Two driven wheels guide a rail car of about 4 t; the wheels on the far rail don't guide. The rail is a flat steel bar, 38.1 mm wide and 12.7 high, on timber. Take the rail's top as datum: the axle lies 76 mm above it, and there is 97 mm of free height over the axle. Along the axle, 99 mm is free between a bearing, outboard, and a plate; the rail's middle lies 34.6 mm from the bearing. The axle's seat is 28 mm, with a 50 mm long key of 8 × 7, and a shoulder of 35 mm on the inboard side, 60 mm from the rail's middle. The key ends 5 mm short of the shoulder. The worst wheel load is 15 kN. The drive gives 1.8 kN at the tread, with peaks of 3.2 kN. Speed is 50 mm/s, in flux dust. Quantity: 24 a year.

Axle height fixes the tread at 152 mm. On the flat rail, 15 kN gives 0.418 × √(15,000 × 206,000 / (38.1 × 76)) = 430 MPa of contact pressure. Pre-hardened 42CrMo4 stands that without a further heat treatment.

The car needs guiding from this rail alone, so there is a flange on both sides. They stand 40 mm apart at the tread, which leaves 1.9 mm of play. They are 9 mm deep, so they clear the timber by 3.7 mm, and their inner flanks slope to lead the rail in.

A 63 mm hub lengthens the 64 mm rim to 92 mm. It houses the whole key, and beyond the rim an M8 set screw that bears on the key. At 1.8 kN the key's flank sees 137 N m / 14 mm / (3 × 42) = 78 MPa.

The wheel is turned from bar, tread and bore in one chucking so that they run true, then broached and tapped.

The part in CadQuery (millimetres):

```python
"""Flanged wheel. The axle is the z axis, which points inboard from the rim's outboard face; the rail's top lies 76 mm from it."""

import cadquery as cq

KEY = (8, 7, 50)
KEY_HUB = 3.3
KEY_PLAY = 0.06
WHEEL_D = 152
WHEEL_W = 64
WHEEL_FLANGE_D, WHEEL_FLANGE_W, WHEEL_HUB_D, WHEEL_L, WHEEL_BORE = 170, 12, 63, 92, 28
WHEEL_SET_Z = 78


def turned(points):
    """Revolves a section of (diameter, z) points about z."""
    section = cq.Workplane("XZ").polyline([(d / 2, z) for d, z in points]).close()
    return section.revolve(360, (0, 0, 0), (0, 1, 0))


rim = WHEEL_FLANGE_D
groove = [(rim, WHEEL_FLANGE_W - 3), (WHEEL_D, WHEEL_FLANGE_W), (WHEEL_D, WHEEL_W - WHEEL_FLANGE_W), (rim, WHEEL_W - WHEEL_FLANGE_W + 3)]
wheel = turned([(WHEEL_BORE, 1), (WHEEL_BORE + 2, 0), (rim - 2, 0), (rim, 1), *groove, (rim, WHEEL_W - 1), (rim - 2, WHEEL_W),
                (WHEEL_HUB_D, WHEEL_W), (WHEEL_HUB_D, WHEEL_L - 1), (WHEEL_HUB_D - 2, WHEEL_L), (WHEEL_BORE + 2, WHEEL_L), (WHEEL_BORE, WHEEL_L - 1)])

keyway = cq.Workplane("XY").box(WHEEL_BORE / 2 + KEY_HUB, KEY[0] + KEY_PLAY, WHEEL_L, centered=(False, True, False))
set_screw = (
    cq.Workplane("YZ", origin=(WHEEL_BORE / 2, 0, WHEEL_SET_Z))
    .circle(8 / 2)
    .extrude(WHEEL_HUB_D - WHEEL_BORE / 2)
)

result = wheel.cut(keyway).cut(set_screw)
```
